- Sits in a small wheel carrier, four per jack, 4,000 a year. It holds two side plates apart and guides a sliding leg between them.
- Datum: the carrier's middle along the rail; heights from the rail.
- Side plates: 17 mm apart, from 2 to 52 mm high, ending at 146 mm.
- Leg: 15 mm thick, edge at 114 mm. It moves up and down by up to 5 mm.
- Ball bearing: 30 mm across, centre at 135 mm and 15 mm high. It must turn freely.
- Above the side plates there is free room up to 85 mm.
- Load: pushing the jack by hand, up to 300 N along the rail.
- Road salt and water.

Only 6 mm lies between the leg's edge and the bearing, so the guide has to be a thin upright strip. I use 4 mm S235: its face stands 0.5 mm from the leg, and its back 1.5 mm from the bearing.

The strip is 50 mm high, the full height of the side plates, so the leg is guided over its whole travel. At the top it bends outward for 24 mm over the bearing. That flange ties the side plates together above the wheel. Its underside is at 48 mm, 18 mm clear of the bearing.

It is 17 mm wide and so sets the gap between the plates while they are welded. The leg keeps 2 mm of side play. 300 N is little for it. One laser cut and one bend with a 4 mm inside radius make it, and it is powder-coated with the carrier.

The part in CadQuery (millimetres):

```python
"""Bridge. It spaces the cheeks above a bearing and guides the edge of the leg plate.
The origin is the bend's outer corner, taken as sharp, midway between the cheeks: 114.5 from the carrier's middle
and 52 above the rail. X points outward along the rail, Y up."""

import cadquery as cq

CHEEK_H = 50
CHEEK_GAP = 17
BRIDGE_L = 24
BRIDGE_T = 4
BEND_R = BRIDGE_T  # inside radius

# A bent strip
result = (
    cq.Workplane("XY")
    .polyline(
        [
            (BRIDGE_L, 0),
            (0, 0),
            (0, -CHEEK_H),
            (BRIDGE_T, -CHEEK_H),
            (BRIDGE_T, -BRIDGE_T),
            (BRIDGE_L, -BRIDGE_T),
        ]
    )
    .close()
    .extrude(CHEEK_GAP / 2, both=True)
    .edges("|Z and <X and >Y")
    .fillet(BEND_R + BRIDGE_T)
    .edges(cq.selectors.NearestToPointSelector((BRIDGE_T, -BRIDGE_T, 0)))
    .fillet(BEND_R)
)
```
